In a bar puller whose barrel slides, the piston stands still. Its rear face rests on a 40 mm shank, and distances run forward from there. The shank's face has a coolant channel between radii of 7.3 and 12.7 mm. A rod with a 10.47 mm pilot passes through, and its 13.95 mm shoulder clamps the piston at 7.5 mm with 6.5 kN. The barrel's 60 mm bore is parallel from 3 to 36.7 mm when open, and its floor is at 38.5 mm. A 37 mm boss on that floor, with a 4 mm rounded edge and an 18 mm hole, reaches back to 7.5 mm, where the piston must stop it. The barrel then moves 23.1 mm forward. A U-cup of 48 x 60 x 6 mm must stay in the parallel bore and hold 19.3 bar in front. Build 1,200 yearly.

The boss needs room inside the piston, so this is a cup: 38 mm long, with a recess of 40 mm diameter and 32 mm depth.

At full stroke the parallel bore begins 26.1 mm from the rear face. The seal groove therefore sits near the nose, from 30 to 36.5 mm, and 3.6 mm of the 59.85 mm land behind it still guides. The front lip is only 51 mm across, so the seal stretches over it.

On the floor a 20 mm collar, 1.5 mm high, meets the boss. Two 4 mm ports, 10.5 mm off the axis, cut into the collar's rim, so coolant still gets in when the boss rests there.

The rod's shoulder bears on about 43 mm²: 6,500 / 43 = 150 MPa, about 0.55 of the yield of 6061-T6. That alloy is turned from bar, its floor and ports are milled, and it is hard anodised for sliding.

The model, in FreeCAD:

```python
"""Piston: z runs back from its nose, and its rear face is at z = 38."""

import math

import FreeCAD as App
import Part
from FreeCAD import Vector

LEAD_IN = 0.5  # chamfer on lands and shaft ends
EDGE_BREAK = 0.3
BODY_L = 70
CYLINDER_D = 60
BOSS_Z = 62.5
BOSS_R = 4
HUB_PROUD = 3.5  # the rod's front end stands this far out of the barrel's nose when open
PILOT_BORE = 10.5  # H7 in piston and shank, which the pilot centres
PISTON_L = 38
PISTON_PLAY = 0.15
PISTON_LIP_D = 51
PISTON_LIP_L = 1.5
SEAL_GROOVE_W = 6.5
RECESS_D = 40
RECESS_L = 32
RECESS_MOUTH_R = 3
COLLAR_D = 20  # the barrel's boss rests on it, round its 18 mm hole, when open
PORT_D = 4
PORT_R = 10.5
SEAL_BORE = 48
PISTON_D = CYLINDER_D - PISTON_PLAY
SHOULDER_Z = HUB_PROUD + BOSS_Z
SHANK_X = HUB_PROUD + BODY_L
PISTON_X = SHANK_X - PISTON_L
COLLAR_Z = SHOULDER_Z - PISTON_X


def point(r, z):
    """The profile's point at radius r and height z."""
    return Vector(0, r, z)


def arc(r, z, radius, start):
    """A quarter circle about (r, z), counterclockwise from the angle start."""
    angles = [math.radians(start + a) for a in (0, 45, 90)]
    return Part.Arc(*[point(r + radius * math.cos(a), z + radius * math.sin(a)) for a in angles]).toShape()


groove_end = PISTON_LIP_L + SEAL_GROOVE_W
outline = Part.makePolygon([
    point(RECESS_D / 2 + RECESS_MOUTH_R, 0),
    point(PISTON_LIP_D / 2 - LEAD_IN, 0),
    point(PISTON_LIP_D / 2, LEAD_IN),
    point(PISTON_LIP_D / 2, PISTON_LIP_L),
    point(SEAL_BORE / 2, PISTON_LIP_L),
    point(SEAL_BORE / 2, groove_end),
    point(PISTON_D / 2 - EDGE_BREAK, groove_end),
    point(PISTON_D / 2, groove_end + EDGE_BREAK),
    point(PISTON_D / 2, PISTON_L - LEAD_IN),
    point(PISTON_D / 2 - LEAD_IN, PISTON_L),
    point(PILOT_BORE / 2, PISTON_L),
    point(PILOT_BORE / 2, COLLAR_Z + EDGE_BREAK),
    point(PILOT_BORE / 2 + EDGE_BREAK, COLLAR_Z),
    point(COLLAR_D / 2, COLLAR_Z),
    point(COLLAR_D / 2, RECESS_L),
    point(RECESS_D / 2 - BOSS_R, RECESS_L),
])
floor_fillet = arc(RECESS_D / 2 - BOSS_R, RECESS_L - BOSS_R, BOSS_R, 0)
wall = Part.LineSegment(point(RECESS_D / 2, RECESS_L - BOSS_R), point(RECESS_D / 2, RECESS_MOUTH_R)).toShape()
mouth_fillet = arc(RECESS_D / 2 + RECESS_MOUTH_R, RECESS_MOUTH_R, RECESS_MOUTH_R, 180)
profile = Part.Face(Part.Wire(outline.Edges + [floor_fillet, wall, mouth_fillet]))
piston = profile.revolve(Vector(0, 0, 0), Vector(0, 0, 1), 360)

for y in (PORT_R, -PORT_R):
    piston = piston.cut(Part.makeCylinder(PORT_D / 2, PISTON_L + 2, Vector(0, y, -1)))

result = piston.removeSplitter()
Part.show(result)
```
